Please design the gear that drives the hollow input of a robot's waist reducer. Measure upward from the input's face. There a spigot of 129.96 mm stands 4 mm high, with six M8 threads, 18 deep, on a 170 mm circle.

The motor's pinion has 25 teeth of module 3 at 20°, between 22 and 52 mm up, with its axis 189 mm from yours. It brings up to 66 N m, and your gear turns at about 710 rpm. A 61824 ball bearing (120 × 150 × 16) steadies the gear from 56 mm up. A fixed cable tube of 100 mm passes through the middle.

The room is greased and closed; its nearest wall stands 190 mm from the axis. Backlash with the pinion should stay near 0.16 mm. We need 300 a year.

The centre distance settles the teeth: 2 × 189 / 3 − 25 = 101. At the pinion's 37.5 mm pitch radius, 66 N m makes a tooth force of 1,760 N, or 267 N m on this gear.

That is modest for a face of 26 mm, so a 42CrMo4 disc, sawn from bar and then tempered to 30 HRC, is hard enough. The blank is turned, and pilot and bearing seat are ground. The teeth are finish-hobbed on those seats last. No heat follows, so nothing distorts them, and each tooth gap is cut 0.08 mm over its nominal width for backlash.

The teeth lie from 24 to 50 mm, inside the pinion's width. Below them a 190 mm hub stands on the input. Six M8 screws pass through, their heads sunk 10 mm. Each carries 267 / 0.085 / 6 = 0.52 kN, which friction holds.

Above, a 130 mm shoulder locates the bearing on a 120.015 mm journal. The 106 mm bore clears the tube by 3 mm all round and leaves a 7 mm wall under the bearing.

The part in build123d (millimetres):

```python
"""Centre gear."""

import math
from collections import namedtuple
from build123d import *

PITCH = {3: 0.5, 4: 0.7, 5: 0.8, 6: 1, 8: 1.25, 10: 1.5, 12: 1.75, 16: 2}
TAP_DRILL = {3: 2.5, 4: 3.3, 5: 4.2, 6: 5, 8: 6.8, 10: 8.5, 12: 10.2, 16: 14}
CLEAR = {3: 3.4, 4: 4.5, 5: 5.5, 6: 6.6, 8: 9, 10: 11, 12: 13.5, 16: 17.5}
LEAD_IN = 1
MODULE = 3
GEAR_TEETH = 101
BACKLASH = 0.08  # on each gear. Both are cut from tempered steel and get no heat afterwards; their flanks bear 590 MPa at the start-and-stop torque.
GEAR_SEAT, GEAR_Z, GEAR_W, GEAR_BORE, GEAR_CIRCLE = 418, 442, 26, 106, 170
GEAR_BEARING = (120, 150, 16)  # ball bearing 61824 C3
GEAR_BEARING_Z = 474
GEAR_JOURNAL = GEAR_BEARING[0] + 0.015


def polar(radius, angle):
    return Vector(radius * math.cos(math.radians(angle)), radius * math.sin(math.radians(angle)))


X = Vector(1, 0, 0)
Z = Vector(0, 0, 1)
Round = namedtuple("Round", "x y r")
Holes = namedtuple("Holes", "plane points d depth tap through pitch ream", defaults=(False, False, None, False))


def outline(*corners):
    """A sketch, anticlockwise: (x, y) is a corner, (x, y, r) a rounded one, and a Round a circle that the edge wraps."""
    spots = [(Vector(*c[:2]), c.r if isinstance(c, Round) else 0) for c in corners]
    legs = []
    for (a, ra), (b, rb) in zip(spots, spots[1:] + spots[:1]):
        out = (b - a).normalized().rotate(Axis.Z, math.degrees(math.asin((ra - rb) / (b - a).length)) - 90)
        legs.append((a + out * ra, b + out * rb))
    with BuildSketch() as sketch:
        with BuildLine():
            for (start, end), (onward, _) in zip(legs, legs[1:] + legs[:1]):
                Line(start, end)
                if (onward - end).length > 0.001:
                    TangentArc(end, onward, tangent=end - start)
        make_face()
        for corner in corners:
            if len(corner) == 3 and not isinstance(corner, Round):
                fillet(sketch.vertices().sort_by_distance(corner[:2])[0], corner[2])
    return sketch.sketch


def disc(radius, x=0, y=0):
    with BuildSketch() as sketch:
        with Locations((x, y)):
            Circle(radius)
    return sketch.sketch


def prism(sketch, plane, start, end, edge=0):
    """A straight body between two offsets from a plane."""
    with BuildPart() as body:
        extrude(plane.offset(start) * sketch, end - start)
        if edge:
            ends = body.faces().sort_by(Axis(plane.origin, plane.z_dir))
            fillet(ends[0].edges() + ends[-1].edges(), edge)
    return body.part


def turned(section):
    """A body of revolution about z from the corners of its half section, (radius, z) or (radius, z, rounding)."""
    with BuildPart() as body:
        revolve(Plane.XZ * outline(*section), Axis.Z)
    return body.part


def stepped(*steps, inside=False, lead=LEAD_IN):
    """One wall of a turned piece, upward, from (diameter, from, to) for each step; every corner that stands out is chamfered."""
    way, wall = (1 if inside else -1), []
    for k, (d, start, end) in enumerate(steps):
        for z, up, other in ((start, 1, k - 1), (end, -1, k + 1)):
            drop = way * (steps[other][0] - d) / 2 if 0 <= other < len(steps) else lead * 2
            size = min(lead, drop / 2) if d else 0
            wall += [(d / 2 + way * size, z), (d / 2, z + up * size)][::up] if size > 0 else [(d / 2, z)]
    return wall


def ring_section(outside, inside=None):
    return outside + (inside[::-1] if inside else [(0, outside[-1][1]), (0, outside[0][1])])


def face_at(origin, out, x_dir=X):
    """A face of a piece, with z pointing out of the metal."""
    return Plane(origin=origin, x_dir=x_dir, z_dir=out)


def circle_of(diameter, count, start=0):
    return [tuple(polar(diameter / 2, start + 360 * k / count))[:2] for k in range(count)]


def core_size(holes):
    return (holes.d - holes.pitch if holes.pitch else TAP_DRILL[holes.d]) if holes.tap else holes.d - 0.5 * holes.ream


def drill_depth(holes):
    """A blind thread is drilled three pitches deeper."""
    return holes.depth + (3 * (holes.pitch or PITCH[holes.d]) if holes.tap and not holes.through else 0)


def drilled(*groups):
    """The rooms of groups of holes; a blind hole ends in the drill's point."""
    rooms = []
    for holes in groups:
        r, core, deep = holes.d / 2, core_size(holes) / 2, drill_depth(holes)
        if holes.through:
            end = [(r, -deep - 0.5), (0, -deep - 0.5)]
        else:
            end = [(r, -holes.depth), *[(core, -holes.depth)] * (core < r), *[(core, -deep)] * holes.tap, (0, -deep - core * math.tan(math.radians(31)))]
        room = turned([(0, 0.5), (r, 0.5), *end])
        rooms += [room.moved(holes.plane.location * Location(point)) for point in holes.points]
    return rooms


Turning = namedtuple("Turning", "outside inside holes root", defaults=(None, (), ()))


def top_at(z):
    return face_at((0, 0, z), Z)


def flange_holes(thick, circle, count, screw, start=0):
    return Holes(top_at(thick), circle_of(circle, count, start), CLEAR[screw], thick, through=True)


GEAR_TOP, GEAR_HUB, GEAR_PILOT = GEAR_Z + GEAR_W - GEAR_SEAT, 190, 130
CENTRE_GEAR = Turning(
    stepped((GEAR_HUB, 0, GEAR_TOP - GEAR_W), (MODULE * (GEAR_TEETH + 2), GEAR_TOP - GEAR_W, GEAR_TOP), (130, GEAR_TOP, GEAR_BEARING_Z - GEAR_SEAT), (GEAR_JOURNAL, GEAR_BEARING_Z - GEAR_SEAT, GEAR_BEARING_Z - GEAR_SEAT + 15)),
    stepped((GEAR_PILOT, 0, 5), (GEAR_BORE, 5, GEAR_BEARING_Z - GEAR_SEAT + 15), inside=True),
    (flange_holes(GEAR_TOP, GEAR_CIRCLE, 6, 8),))
GEAR_SINK = (15, 10)


def lathe_piece(piece, *cuts):
    with BuildPart() as part:
        add(turned([piece.root if corner == piece.root[:2] else corner for corner in ring_section(piece.outside, piece.inside)]))
        if piece.holes or cuts:
            add([*drilled(*piece.holes), *cuts], mode=Mode.SUBTRACT)
    return part.part


def counterbores(holes, d, depth):
    return [prism(disc(d / 2, *at), holes.plane, -depth, 1) for at in holes.points]


def tooth_gaps(teeth, start, end):
    """What a hob leaves between involute teeth of 20 degrees; a tooth stands on +x."""
    pitch_r, pressure = MODULE * teeth / 2, math.radians(20)
    base, root, tip = pitch_r * math.cos(pressure), pitch_r - 1.25 * MODULE, pitch_r + MODULE + 0.5
    involute = lambda angle: math.tan(angle) - angle
    half_gap = lambda r: math.degrees((math.pi * MODULE / 2 + BACKLASH) / (2 * pitch_r) - involute(pressure) + involute(math.acos(base / r)))
    low = max(base + 0.05, root + 0.2 * MODULE)
    radii = [low + (tip - low) * (k / 5) ** 1.5 for k in range(6)]
    flanks = [[polar(r, side * half_gap(r)) for r in radii] for side in (-1, 1)]
    with BuildSketch() as gap:
        with BuildLine():
            for flank in flanks:
                Spline(*flank)
            Line(flanks[0][-1], flanks[1][-1])
            Polyline(flanks[0][0], polar(root, -half_gap(low) * 0.85), polar(root, half_gap(low) * 0.85), flanks[1][0])
        make_face()
    room = prism(gap.sketch, Plane.XY, start - 0.5, end + 0.5)
    return [room.rotate(Axis.Z, 360 * (k + 0.5) / teeth) for k in range(teeth)]


result = lathe_piece(CENTRE_GEAR, *counterbores(CENTRE_GEAR.holes[0], *GEAR_SINK), *tooth_gaps(GEAR_TEETH, GEAR_TOP - GEAR_W, GEAR_TOP))
```
